Function: hold the rear end of a round kicking solenoid on a chassis plate and stop its plunger. Quantity: 6 a year.

Datum: plunger axis, front face; distances run rearward.
- The coil's plastic body, 14.6 mm across, enters from the front and ends 3 mm in. Its other end bears on a second bracket.
- A 6 mm plunger tail slides through.
- A 12 mm washer on the tail must stop 17 mm back. An empty kick presses it forward with 1 kN, many thousand times.
- A return spring, 8 mm outside, surrounds the tail ahead of the washer and must keep 12.3 mm of length at that stop.
- Chassis top: 14 mm below the axis, present only from 7.8 mm back. M3 screws come from below at ±9 mm, 12.5 mm back.
- Along the chassis in the middle runs another spring with its moving screw head, 4.4 mm wide and up to 5.3 mm high.
- Room: 12.5 mm above the axis, 20 mm to each side.

Repeated 1 kN blows and short M3 threads call for steel. S235 mills easily at this number, and blackening, kept oiled, keeps rust off indoors.

The block is 26 mm wide, 24 mm tall and 17 mm thick, so its rear face is itself the stop. From the front, a 14.7 mm seat 3 mm deep takes the coil body. Part of the blow passes through that body to the other bracket. But the body is acetal with a 0.95 mm wall, and 1 kN shortens it by 0.2 mm or more, so the two screws must be able to take the whole blow as it tips this bracket over the chassis' edge: 1 kN × 14 mm / 4.7 mm is 3 kN, or 1.5 kN each. Countersunk M3 screws of class 10.9 hold 4.2 kN. They need thread lock and 1.2 N·m, which clamps with about 2 kN each.

From the rear, a well of 8.5 mm, 12.5 mm deep, swallows the spring at full stroke. That leaves a 1.5 mm web, which carries only the spring. Outside the well's chamfer, the washer still bears on about 48 mm², or 21 MPa. The tail runs through a 6.3 mm hole.

An arch 7 mm wide and 5.7 mm high under the foot clears the other spring and its screw. The M3 threads are 8 mm deep.

CAD program (build123d, mm):

```python
"""Rear bracket. Origin on the kicker's axis, in the front face; z points forward."""

from build123d import *

PITCH = {2: 0.4, 2.5: 0.45, 3: 0.5, 6: 1}
LEAD_IN = 0.3
CHASSIS_Z = 10.5
CHASSIS_T = 3
BASE_Z = CHASSIS_Z + CHASSIS_T
FOOT_THREAD = 8
KICK_Z = 27.5
REAR_T = 17
REAR_W = 26
REAR_TOP_Z = 37.5
REAR_BORE = 14.7
REAR_SEAT = 3
REAR_SCREW_X, REAR_SCREW_IN, REAR_ARCH, REAR_CORNER = 9, 12.5, (7, 5.7, 3.1), 6
TAIL_BORE = 6.3
SPRING_WELL_D = 8.5
SPRING_WELL = 12.5
DOWN = (Align.CENTER, Align.CENTER, Align.MAX)
FROM_BOTTOM = (Align.CENTER, Align.MIN)


def toward(point, way):
    """The place at point whose z axis points this way."""
    return Plane(origin=point, z_dir=way).location


def bore(d, depth, lead_in=0):
    """A hole down from each current location."""
    Cylinder(d / 2, depth, align=DOWN, mode=Mode.SUBTRACT)
    if lead_in:
        Cone(d / 2, d / 2 + lead_in, lead_in, align=DOWN, mode=Mode.SUBTRACT)


def tap_drill_depth(d, depth):
    return depth + 2 * PITCH[d]


def blind_thread(d, depth):
    bore(d, depth)
    bore(d - PITCH[d], tap_drill_depth(d, depth))


foot = BASE_Z - KICK_Z
with BuildPart() as bracket:
    with BuildSketch() as outline:
        with Locations((0, foot)):
            Rectangle(REAR_W, REAR_TOP_Z - BASE_Z, align=FROM_BOTTOM)
        fillet(outline.vertices().group_by(Axis.Y)[-1], REAR_CORNER)
        with Locations((0, foot)):  # the way for the other spring, along the chassis
            RectangleRounded(REAR_ARCH[0], 2 * REAR_ARCH[1], REAR_ARCH[2], mode=Mode.SUBTRACT)
    extrude(amount=-REAR_T)
    bore(REAR_BORE, REAR_SEAT, LEAD_IN)
    bore(TAIL_BORE, REAR_T)
    with Locations(toward((0, 0, -REAR_T), (0, 0, -1))):
        bore(SPRING_WELL_D, SPRING_WELL, LEAD_IN)
    with Locations(*[toward((side * REAR_SCREW_X, foot, -REAR_SCREW_IN), (0, -1, 0)) for side in (1, -1)]):
        blind_thread(3, FOOT_THREAD)

result = bracket.part
```
